The head of a clay target thrower carries the throwing arm's bearing at the front and the spring's anchor at the rear. This part is its backbone. Datum: the upright swivel bolt's axis and this part's underside; y points forward.

- Mount: a steel disc, 70 mm across with an 11 mm square hole, is welded below at y = 0. An M10 carriage bolt (head 24 mm, neck 10.6 mm square) drops in from above and clamps it.
- Bearing housing: upright, 22.2 mm across, passes through at y = 238 mm.
- Cross rod, 9.5 mm, at y = −157 mm, and a turning hub, 12.85 mm, at y = −181 mm. Both lie 9.5 mm above the datum.
- Spring anchor: a plate across the top, from y = −200.5 to −205.3 mm. It is bent forward along the left edge to y = −162.5 mm, and its wing reaches down the right side.
- Loads: the spring pulls anchor and housing together with 1,070 N, 45 mm above the datum. Each throw also twists the head by about 85 N m round the bolt.
- Outdoor use, 2,000 a year.

Bending from the spring and twisting in plan both call for a closed section, and the cross parts need two parallel walls. A rectangular tube in S235, 38.1 × 19.05 × 1.5 mm and laid flat, gives both. Its wider side resists the sideways kick.

The spring's line is 36 mm above the tube's centre, so it bends the tube by 1,070 N × 36 mm = 38 N m. The weakest section is at the swivel bolt, where the top has a 25 mm hole for the bolt's head and the bottom a 16 mm hole for its neck. Stress there is about 100 MPa from the spring, before counting the disc's help.

The tube runs from y = −210 to 263 mm, just past the anchor and the housing, which leaves room for their welds. The housing's hole is 22.5 mm, the rod's 9.7 and the hub's 13. A third cross hole, 6 mm at y = −198 mm, is spare: no part goes through it. It is sawn from stock, drilled, welded and powder coated, with the hub's running holes masked.

The part in FreeCAD (millimetres):

```python
"""Head tube. Origin on the swivel bolt's axis at mid-height, 9.525 above the underside."""

import FreeCAD as App
import Part
from FreeCAD import Vector

WALL = 1.5
ENTRY_HOLE = 25
NECK_HOLE = 16
HEAD_W, HEAD_H, HEAD_R, HEAD_ENDS = 38.1, 19.05, 2.5, (-210, 263)
SHAFT_Y, TRIGGER_Y, ROD_Y, SPARE_Y = 238, -181, -157, -198
HOUSING_HOLE = 22.5
HUB_HOLE = 13


def rounded_bar(w, h, radius, start, end):
    bar = Part.makeBox(w, end - start, h, Vector(-w / 2, start, -h / 2))
    long_edges = [e for e in bar.Edges if abs(e.tangentAt(e.FirstParameter).y) > 0.99]
    return bar.makeFillet(radius, long_edges)


def box_tube(w, h, wall, radius, start, end):
    bore = rounded_bar(w - 2 * wall, h - 2 * wall, radius - wall, start, end)
    return rounded_bar(w, h, radius, start, end).cut(bore)


HEAD_CROSS_HOLES = [(ROD_Y, 9.7), (TRIGGER_Y, HUB_HOLE), (SPARE_Y, 6)]

neck = Part.makeCylinder(NECK_HOLE / 2, 2 * HEAD_H, Vector(0, 0, -HEAD_H))
entry = Part.makeCylinder(ENTRY_HOLE / 2, HEAD_H)
housing = Part.makeCylinder(HOUSING_HOLE / 2, 2 * HEAD_H, Vector(0, SHAFT_Y, -HEAD_H))

part = box_tube(HEAD_W, HEAD_H, WALL, HEAD_R, *HEAD_ENDS).cut(neck).cut(entry).cut(housing)
for y, d in HEAD_CROSS_HOLES:
    part = part.cut(
        Part.makeCylinder(d / 2, 2 * HEAD_W, Vector(-HEAD_W, y, 0), Vector(1, 0, 0))
    )

result = part
Part.show(result)
```
